Users open a water purifier's filter caps with a tool that is kept under the unit's lid.

- **Cap:** 86 mm across. Six notches, evenly spaced, are parts of 26 mm cylinders centred 50 mm from the cap's axis, open at the top and 12.5 mm deep.
- **Neighbouring caps:** equal in height, 104 mm away on both sides and 110 mm away behind. The outer side is free. A panel taller than the caps stands 57 mm from the axes of the end ones.
- **Effort:** up to 18 N m to free a cap, with at most 100 N of hand force.
- **Stowing:** two springy 8 mm studs, 85 mm apart, hold a sheet 4.5 mm thick. The space is 320 x 150 mm and 12 mm high.
- Wet hands, 5 to 38 °C.
- 20,000 a year.

18 N m at 100 N asks for 180 mm from the cap's axis to the middle of the hand. The piece is a flat ring with an arm, 4.5 mm thick throughout, as the studs require.

The arm ends 225 mm from the axis, so a hand 90 mm wide centres at 180 mm. With an arm 30 mm shorter it would centre at 150 mm and have to pull with 120 N, 20 N over the limit. The piece is 281 mm long and fits the 320 mm space.

The ring is 112 mm across, so it clears the next caps, whose edges are 104 − 43 = 61 mm from the axis. Six round teeth inside it enter the notches. The 30 mm wide arm can swing about 112° between the neighbours, where its tip passes outside the panel's end, and at least 65° beside the panel, and the teeth can be set again every 60°, so any cap can be turned right out.

The arm is weakest beside the inner stud hole, 75 mm from the axis: 100 N x 105 mm on about 675 mm³ gives 16 MPa. Glass-filled PP carries that easily and doesn't mind water. A 40 mm radius blends arm into ring.

It is injection moulded flat, with 1° of draft and no slides; the stud holes are plain.

The part in FreeCAD (millimetres):

```python
"""Wrench."""

import math

import FreeCAD as App
import Part
from FreeCAD import Vector

COVER_DRAFT = 1
WRENCH_T = 4.5
WRENCH_ARM = 210  # centres a 90 mm wide hand 180 mm from the cap's axis
PEG_D = 8
PEGS = (-75, -160)
CAP_D = 86
NOTCH_D = 26
NOTCH_R = 50
NOTCHES = 6


def polar(radius, angle, z):
    return Vector(radius * math.cos(angle), radius * math.sin(angle), z)


def arc(start, middle, end):
    return Part.Arc(start, middle, end).toShape()


def fillet(start, end, centre):
    """The shorter arc from start to end."""
    towards = (start + end) * 0.5 - centre
    towards.normalize()
    return arc(start, centre + towards * start.distanceToPoint(centre), end)


def body_wire(z):
    """Outline: a round head, blended into the arm with 40 mm fillets"""
    draft = z * math.tan(math.radians(COVER_DRAFT))
    head_r = CAP_D / 2 + 13 - draft
    arm_r = 30 / 2 - draft
    neck_r = 40 + draft
    neck_x = arm_r + neck_r
    neck_y = -math.sqrt((head_r + neck_r) ** 2 - neck_x**2)
    head_x = neck_x * head_r / (head_r + neck_r)
    head_y = neck_y * head_r / (head_r + neck_r)

    neck_left = Vector(-arm_r, neck_y, z)
    neck_right = Vector(arm_r, neck_y, z)
    end_left = Vector(-arm_r, -WRENCH_ARM, z)
    end_right = Vector(arm_r, -WRENCH_ARM, z)
    head_left = Vector(-head_x, head_y, z)
    head_right = Vector(head_x, head_y, z)
    return Part.Wire([
        Part.LineSegment(neck_left, end_left).toShape(),
        arc(end_left, Vector(0, -WRENCH_ARM - arm_r, z), end_right),
        Part.LineSegment(end_right, neck_right).toShape(),
        fillet(neck_right, head_right, Vector(neck_x, neck_y, z)),
        arc(head_right, Vector(0, head_r, z), head_left),
        fillet(head_left, neck_left, Vector(-neck_x, neck_y, z)),
    ])


def opening_wire(z):
    """Opening: round, with a tooth for each notch and 2 mm fillets beside the teeth"""
    draft = z * math.tan(math.radians(COVER_DRAFT))
    open_r = CAP_D / 2 + 0.5 + draft
    tooth_r = NOTCH_D / 2 - 6.5 - draft
    tooth_at = NOTCH_R - 6
    root_r = 2 + draft
    root_at = open_r - root_r
    root_angle = math.acos(
        (root_at**2 + tooth_at**2 - (tooth_r + root_r) ** 2) / (2 * root_at * tooth_at)
    )
    root = polar(root_at, root_angle, z)
    touch_x = tooth_at + (root.x - tooth_at) * tooth_r / (tooth_r + root_r)
    touch_y = root.y * tooth_r / (tooth_r + root_r)
    touch_at = math.hypot(touch_x, touch_y)
    touch_angle = math.atan2(touch_y, touch_x)

    step = 2 * math.pi / NOTCHES
    edges = []
    for i in range(1, NOTCHES + 1):
        a = i * step
        open_start = polar(open_r, a - step + root_angle, z)
        open_end = polar(open_r, a - root_angle, z)
        tooth_start = polar(touch_at, a - touch_angle, z)
        tooth_end = polar(touch_at, a + touch_angle, z)
        edges += [
            arc(open_start, polar(open_r, a - step / 2, z), open_end),
            fillet(open_end, tooth_start, polar(root_at, a - root_angle, z)),
            arc(tooth_start, polar(tooth_at - tooth_r, a, z), tooth_end),
            fillet(
                tooth_end,
                polar(open_r, a + root_angle, z),
                polar(root_at, a + root_angle, z),
            ),
        ]
    return Part.Wire(edges)


body = Part.makeLoft([body_wire(0), body_wire(WRENCH_T)], True, True)
opening = Part.makeLoft([opening_wire(0), opening_wire(WRENCH_T)], True, True)

result = body.cut(opening)
for y in PEGS:
    result = result.cut(Part.makeCylinder(PEG_D / 2, WRENCH_T, Vector(0, y, 0)))

Part.show(result)
```
